A hand-cranked screw moves a circuit breaker 59.5 mm in and out of its cradle. We need its nut, which stays on the cradle's floor. The steel screw is M12 x 1.75 and exerts 1.2 kN near the connected end. Its axis lies 18 mm above the floor, a 2.5 mm sheet with two 6.6 mm holes, 12 mm to either side of the axis.

The nut's entry face must stand 12.5 mm ahead of those holes: there the thread lets go when the breaker is isolated. After the breaker has been drawn out, the screw's pilot, 7.8 mm across at its tip, may come back 3 mm off centre.

A 5 x 16 mm steel pin must stick out to 24 mm right of the axis, 7 mm above it and 8 mm behind the entry face. It works a lever whose near face is 19.3 mm from the axis. The breaker's underside passes 17 mm above the axis. Indoor use; 2,000 a year.

A steel screw that works under 1.2 kN needs a nut that does not seize on it, so this one is CuSn12 bronze. It is a plain block, 36 mm wide, 30 high and 25 long, sawn from flat bar, then drilled and tapped.

Near the connected end the 25 mm length has 13 full turns in mesh, of about 32 mm² each: 1200 / (13 x 32) = 2.9 MPa on the thread, which is little.

The mouth is countersunk to 14 mm. The pilot's 7.8 mm tip therefore still enters when it is (14 - 7.8) / 2 = 3.1 mm off centre.

Two M6 holes, 12 mm deep, take screws from below the floor, so the block needs no feet beside it. The right face is 18 mm from the axis and clears the lever by 1.3 mm. A reamed hole 10 mm deep holds the pin, of which 6 mm stay outside. The top is 5 mm below the passing breaker.

The model, in CadQuery:

```python
"""Racking nut, drawn at its place in the cradle: x runs to the right, y to the rear, z up.

The screw's axis is at x = 63, z = 38, the floor's top at z = 20, the entry face at y = 120.
"""

import cadquery as cq


def about(middle, half):
    return (middle - half, middle + half)


SIDES = (-1, 1)
PAN_TOP = 20
RACK_X, RACK_Z, RACK_D = 63, 38, 12
BLOCK_WIDE = about(RACK_X, 18)
NUT_Y, NUT_FUNNEL, NUT_SCREWS = (120, 145), 14, [(RACK_X + s * 12, 132.5) for s in SIDES]
POSITION_PIN, POSITION_PIN_D, POSITION_PIN_X = (128, 45), 5, (71, 87)

nut = cq.Workplane("XY", origin=(BLOCK_WIDE[0], NUT_Y[0], PAN_TOP)).box(
    BLOCK_WIDE[1] - BLOCK_WIDE[0], NUT_Y[1] - NUT_Y[0], 30, centered=False
)
nut = (
    nut.copyWorkplane(cq.Workplane("XZ", origin=(0, NUT_Y[0], 0)))
    .pushPoints([(RACK_X, RACK_Z)])
    .cskHole(RACK_D, NUT_FUNNEL, 90)
)
nut = (
    nut.copyWorkplane(cq.Workplane("XY", origin=(0, 0, PAN_TOP)))
    .pushPoints(NUT_SCREWS)
    .circle(6 / 2)
    .cutBlind(12)
)
nut = (
    nut.copyWorkplane(cq.Workplane("YZ", origin=(BLOCK_WIDE[1], 0, 0)))
    .pushPoints([POSITION_PIN])
    .hole(POSITION_PIN_D, BLOCK_WIDE[1] - POSITION_PIN_X[0])
)

result = nut
```
